- Job: the replaceable end of a clamping finger. It presses sheet on to a backing bar right beside a plasma or TIG arc.
- Datum: the finger's pivot line.
- Finger: 70 mm wide, at 76 mm pitch. Its flat seat, on the underside, runs from 275 mm to its nose at 336 mm.
- An M6 x 16 screw comes from above through 9 mm of finger. It can sit anywhere from 310 to 323.5 mm.
- The front edge must reach from 345 to 358.5 mm, which sets the gap to the opposite row.
- Force at the front edge: 2.2 kN.
- The torch needs room above the edge.
- It wears and is changed often; 246 a year for new machines, and spares.

Next to the arc the tip must carry heat away and shed spatter, so it is copper. It is sawn from 8 mm flat bar, 75 mm wide and 70 mm long; two bevels and one tapped hole are the only other work.

75 mm at 76 mm pitch leaves 1 mm between neighbours, so the sheet is held almost without a break. The M6 thread is in the middle, and the upper edges at both ends have the same 5 mm bevel, which makes room for the torch. A worn tip is therefore turned round and used again.

At the narrowest gap the edge stands 22.5 mm beyond the finger's nose. 2.2 kN there bends a 75 x 8 mm section with 2200 x 22.5 / 800 = 62 MPa, which calls for hard-drawn bar. The screw reaches 7 mm into the tip and stays 1 mm above the face that touches the sheet.

The part in build123d (millimetres):

```python
"""Finger tip."""

from functools import cache
from build123d import *

X, Y, Z = Vector(1, 0, 0), Vector(0, 1, 0), Vector(0, 0, 1)
CUT = Mode.SUBTRACT
UPRIGHT = (Align.CENTER, Align.CENTER, Align.MIN)


def both(half, about=0):
    return about - half, about + half


def aim(point, way):
    """The place at a point whose z axis lies along way."""
    return Plane(point, x_dir=Y if abs(way.X) > 0.9 else X, z_dir=way).location


def seats(points, way, *places):
    """Places for screws at these points, heads toward way, repeated at each of the places."""
    return [place * aim(point, way) for place in places or [Pos()] for point in points]


TIP_W = 75
TIP_L = 70
TIP_T = 8
TIP_BEVEL = 5


def block(xs, ys, zs, mode=Mode.ADD):
    """A box between two limits along each axis."""
    with Locations((sum(xs) / 2, sum(ys) / 2, sum(zs) / 2)):
        Box(abs(xs[1] - xs[0]), abs(ys[1] - ys[0]), abs(zs[1] - zs[0]), mode=mode)


def holes(d, points, way, depth=None):
    """Holes that go in along way, to a depth or right through."""
    with Locations(*seats(points, way)):
        if depth:
            Cylinder(d / 2, depth, align=UPRIGHT, mode=CUT)
        else:
            Hole(d / 2)


@cache
def make_finger_tip():
    """Bevelled at both ends, so that it is turned round when one has worn.

    The origin is the middle of the upper face, which lies on the finger's seat; y runs along the finger, away from its pivot."""
    with BuildPart() as tip:
        block(both(TIP_W / 2), both(TIP_L / 2), (-TIP_T, 0))
        chamfer(tip.edges().filter_by(Axis.X).group_by(Axis.Z)[-1], TIP_BEVEL)
        holes(6, [(0, 0, 0)], Z)
    return tip.part


result = make_finger_tip()
```
